The front of a toy robot's upper arm has a round recess at the shoulder, and we want a silver button in it that looks like the end of a pivot. The recess is 16.1 mm across and 1.3 mm deep with a flat floor, and its mouth opens out slightly. The arm shell round it is white ABS.

The button carries no load, but a child mustn't be able to get a fingernail under it. It may stand up to 1 mm above the arm's face. Two go on each robot, so 200,000 a year.

Only looks and a firm hold matter here. The disc is moulded in ABS, the same plastic as the arm, so one glue bonds both well. It is painted silver before it goes in, which is simpler than masking a white arm.

At 16 mm across it leaves 0.05 mm all round. The rim is 1.2 mm high, just below the recess's mouth, so no edge stands up for a fingernail. From there the face rises as a shallow dome to 1.9 mm in the middle, 0.6 mm above the arm, where it catches the light.

The back edge is chamfered by 0.3 mm, which helps the disc into its recess and leaves room for surplus glue.

The part in build123d (millimetres):

```python
"""Shoulder disc."""

from build123d import *

def spot(axis, at, point):
    """The point (y, z) at x = at, or (x, z) at y = at."""
    return Vector(at, *point) if axis == "x" else Vector(point[0], at, point[1]) if axis == "y" else Vector(*point, at)


def turned(axis, point, *profile):
    """A body of revolution about a line along x, y or z through point. The profile lists (diameter, place) from end to end; a last diameter of 0 ends it in a dome."""
    def at(d, place):
        return spot(axis, place, point) + spot(axis, 0, (0.6, 0.8)) * (d / 2)

    corners = [at(0, profile[0][1]), *(at(*p) for p in profile if p[0]), at(0, profile[-1][1])]
    edges = [Edge.make_line(a, b) for a, b in zip(corners, corners[1:] + corners[:1])]
    if not profile[-1][0]:
        edges[-2] = Edge.make_tangent_arc(corners[-1], spot(axis, 0, (0.6, 0.8)), corners[-2])
    return Solid.revolve(Face(Wire(edges)), 360, Axis(spot(axis, 0, point), spot(axis, 1, (0, 0))))


DISC_D = 16

with BuildPart() as disc:
    add(turned("z", (0, 0), (DISC_D - 0.6, 0), (DISC_D, 0.3), (DISC_D, 1.2), (0, 1.9)))

result = disc.part
```
